This is the upright of a free-standing jib for glass sheets, 60 a year, used indoors on wet floors. Heights are from its foot, which stands on a flat base plate; four gussets 480 mm high brace it there on the diagonals. A top plate lies on its upper end at 3,725 mm, and a 20 mm bracket grips its front from 3,115 mm. Together they hold the boom's hinge 260 mm in front of the centre. The worst load is 11 kN m of bending, in directions spread over 220°, and 3.5 kN down. The trolley on the boom has no brake, so the top may lean by no more than 4 mm per metre. The front also carries a valve's pad at 1,563 mm and a filter bracket with 5.5 mm holes at 2,808 and 2,820 mm. Two hose clips with 5.3 mm holes sit 45° round, at 1,930 and 2,580 mm.

Lean decides this part, not strength. The bending swings through 220°, so a round tube suits it: equally stiff every way, and sawn from stock. With 11 kN m over the 3.1 m below the bracket, 219 × 8 mm would lean 5.5 mm per metre and fail. 273 × 8 mm leans 2.8, and its stress is only 26 MPa, so S235 is enough.

The tube is cut square at 3,725 mm, since both ends meet flat plates and are welded all round. The bracket and gussets are welded to its plain outside, so it needs no slots or flats. The filter bracket and hose clips are light; four M5 threads straight through the 8 mm wall hold them, ten turns each. They are tapped after welding, which keeps spatter out of them. Paint follows.

CAD program (CadQuery, mm):

```python
"""Column tube, its foot at z = 0.

TOP_Z, FILTER_Z and CLIP_LEVELS are heights from the floor, which lies 20 mm below the foot.
"""

import cadquery as cq

THICK = 20
COLUMN_D, COLUMN_WALL = 273, 8
COLUMN_R = COLUMN_D / 2
TOP_Z = 3745  # underside of the top plate
FILTER_Z = 2870
ANGLE_SCREWS = (30, 42)
CLIP_TURN = 45
CLIP_LEVELS = (1950, 2600)
TAP_D = 5


def tapped(levels):
    """Cutters for the tapped holes through the wall on the +x side."""
    return (
        cq.Workplane("YZ")
        .workplane(offset=COLUMN_R - COLUMN_WALL - 1)
        .pushPoints([(0, z - THICK) for z in levels])
        .circle(TAP_D / 2)
        .extrude(COLUMN_WALL + 2)
    )


def pipe(d, wall, length):
    return cq.Workplane("XY").circle(d / 2).circle(d / 2 - wall).extrude(length)


tube = (
    pipe(COLUMN_D, COLUMN_WALL, TOP_Z - THICK)
    .cut(tapped([FILTER_Z - down for down in ANGLE_SCREWS]))
    .cut(tapped(CLIP_LEVELS).rotate((0, 0, 0), (0, 0, 1), CLIP_TURN))
)

result = tube
```
